Job: hold the outer ring of a robot joint's output bearing in its aluminium housing. Depth z counts rearward from the housing's shoulder.

- The shoulder reaches from 86 to 100 mm diameter, where the housing's bore begins.
- The bearing's outer ring, 86 mm outside and 77.1 mm inside, stands about 1 mm proud of the shoulder. That height varies with tolerances, and no shims are wanted.
- Six M3 screws come through the shoulder from the front, on a 93 mm circle from 15°. They end at z = 3.5 and are tightened to 3.7 kN each.
- A nut of 77 mm turns inside, and gears begin at z = 4.
- The bearing sees 17.5 N m of tilt.
- Greased interior; 1,200 a year.

The screws lie outside the bearing, so the ring works as a lever all round. Its toe presses the bearing, its heel stands on the housing, and the screws pull between them. The middle stays 0.2 mm off the shoulder, so the ring can tilt slightly and take up the bearing's varying height without shims.

The heel touches at about 98 mm and the toe at about 84 mm. With screws on 93 mm, the toe gets (98 - 93) / (98 - 84) = 0.36 of 22.2 kN, about 8 kN. The tilt needs only 4 × 17.5 / 0.084 = 0.83 kN.

Threads about 3 mm long must carry 3.7 kN each, which calls for steel: 42CrMo4, heat-treated. Toe and heel are turned in one chucking, since their 1 mm step sets the clamping.

The ring is 3.5 mm thick and ends 0.5 mm before the gears. Its 82 mm bore clears the nut by 2.5 mm.

The part in build123d (millimetres):

```python
"""Clamp ring."""

import math
from collections import namedtuple
from build123d import *

Holes = namedtuple("Holes", "kind d pcd angles depth head sink", defaults=(None, None, None))


def spaced(count, first=0):
    return tuple(first + 360 / count * k for k in range(count))


def polar(r, angle):
    return r * math.cos(math.radians(angle)), r * math.sin(math.radians(angle))


EDGE, LEAD, MOUTH = 0.3, 0.5, 0.2  # broken edge, lead-in, chamfer of a hole
PITCH = {2: 0.4, 2.5: 0.45, 3: 0.5, 4: 0.7}
DRILL_POINT = 140
CLAMP_PCD = 93
CLAMP_SEATS = Holes("drill", 3.2, CLAMP_PCD, spaced(6, 15), head=(6, 3.5), sink=6 + 2 * MOUTH)
CLAMP_THREADS = Holes("tap", 3, CLAMP_PCD, CLAMP_SEATS.angles)
CROSS_W = 8
Z_CROSS = 5
Z_CLAMP, Z_GEARS = Z_CROSS + CROSS_W, 15.5
CLAMP_D, CLAMP_BORE, CLAMP_RECESS_D, HEEL_D, HEEL_H, Z_HEEL = 99.8, 82, 86.5, 97, 0.2, 12
CLAMP_L = Z_GEARS - Z_HEEL
TOE_Z = Z_CLAMP - Z_HEEL
CLAMP_RING = [(CLAMP_D, 0, LEAD), (CLAMP_D, CLAMP_L, EDGE), (CLAMP_BORE, CLAMP_L, EDGE), (CLAMP_BORE, TOE_Z, EDGE),
              (CLAMP_RECESS_D, TOE_Z), (CLAMP_RECESS_D, HEEL_H), (HEEL_D, HEEL_H), (HEEL_D, 0)]


def corners(section):
    """The section's (radius, z) points, with its chamfers."""
    points, out = [Vector(p[0] / 2, p[1]) for p in section], []
    for k, (p, given) in enumerate(zip(points, section)):
        beside = (points[k - 1], points[(k + 1) % len(points)])
        out += [p + (q - p).normalized() * given[2] for q in beside] if len(given) > 2 else [p]
    return [(p.X, p.Y) for p in out]


def half_section(section, rounded=(), radius=0):
    with BuildSketch(Plane.XZ) as sketch:
        with BuildLine():
            Polyline(corners(section), close=True)
        make_face()
        for d, z in rounded:
            fillet(sketch.vertices().sort_by_distance((d / 2, z))[0], radius)
    return sketch.sketch


def core_depth(h):
    """How deep a blind hole's drill goes at full diameter."""
    return h.depth + {"tap": 2 * PITCH.get(h.d, 0), "ream": 0.6}.get(h.kind, 0)


def holes(h, z, way, through=None):
    """The cutters of a circle of holes that enters a face at z, toward the back (way 1) or the front (-1)."""
    if h.head:
        section = [(h.sink, 0), (h.head[0], (h.sink - h.head[0]) / 2)] if h.sink else [(h.head[0], 0)]
        section += [h.head, (h.d, h.head[1])]
    else:
        mouth = h.sink or h.d + 2 * MOUTH
        section = [(mouth, 0), (h.d, (mouth - h.d) / 2)]
    if h.depth is None or h.kind == "flat":
        section += [(h.d, h.depth or through), (0, h.depth or through)]
    else:
        core = h.d - {"tap": PITCH.get(h.d), "ream": 0.1}.get(h.kind, 0)
        point = core / 2 / math.tan(math.radians(DRILL_POINT / 2))
        section += [(h.d, h.depth), (core, h.depth)] * (core < h.d) + [(core, core_depth(h)), (0, core_depth(h) + point)]
    with BuildPart() as cutter:
        revolve(half_section([(0, -1), (section[0][0], -1), *section]), Axis.Z)
    return [cutter.part.moved(Location((*polar(h.pcd / 2, a), z), (0 if way > 0 else 180, 0, 0))) for a in h.angles]


with BuildPart() as part:
    revolve(half_section(CLAMP_RING), Axis.Z)
    add(holes(CLAMP_THREADS, HEEL_H, 1, CLAMP_L), mode=Mode.SUBTRACT)

result = part.part
```
